A miniature circuit breaker needs a rod that passes the stroke of its magnetic plunger, 3.2 mm upward, through the fixed steel core to a plastic trip lever. Its seat is the floor of the plunger's pocket, 2.4 mm wide and 4.8 mm deep; above that floor at rest, the core runs from 8.0 to 13.0 mm with a 1.7 mm bore, and the lever's flat paddle waits at 15.2 mm. A return spring, 1.7 mm inside and 2.1 mm outside, surrounds the rod and is 7.2 mm long between the core and this part, which it holds down with 0.6 N; the pull is about 1.4 N at 160 A and far more in a 10 kA fault, the ambient is -25 to 55 °C, and 200,000 are made a year.

The rod crosses the air gap between plunger and core. In steel it would carry flux past the gap and weaken the pull, so it is brass.

The shank is 1.5 mm thick. That clears the core's bore by 0.1 mm all round and still fits inside the spring. At 14.7 mm long, its tip stands 0.5 mm below the paddle: the lever is left alone at rest, and 2.7 mm of the stroke remain to push it.

A head 2.2 mm wide and 0.8 mm thick gives the 2.1 mm spring its seat and drops freely into the pocket. The spring presses on the head, and so returns striker and plunger together without any joint between them.

The head takes only about 1.7 mm of the wire's length, 1.1 diameters, so it is upset in a single blow. The tip narrows to 1.1 mm, which helps it find the core's bore.

The model, in build123d:

```python
"""Striker."""

from build123d import *

def outline(*corners):
    """A polygon; a third number rounds that corner."""
    with BuildSketch() as sketch:
        Polygon(*[tuple(c)[:2] for c in corners], align=None)
        for x, y, radius in (c for c in corners if isinstance(c, tuple) and len(c) == 3):
            fillet(sketch.vertices().sort_by_distance((x, y))[0], radius)
    return sketch.sketch


def revolved(*corners):
    with BuildPart() as part:
        revolve((Plane.XZ * outline(*corners)).face(), Axis.Z)
    return part.part


STRIKER_SECTION = [(0, 0), (0.95, 0), (1.1, 0.2), (1.1, 0.8), (0.75, 0.8), (0.75, 14.5), (0.55, 14.7), (0, 14.7)]

result = revolved(*STRIKER_SECTION)
```
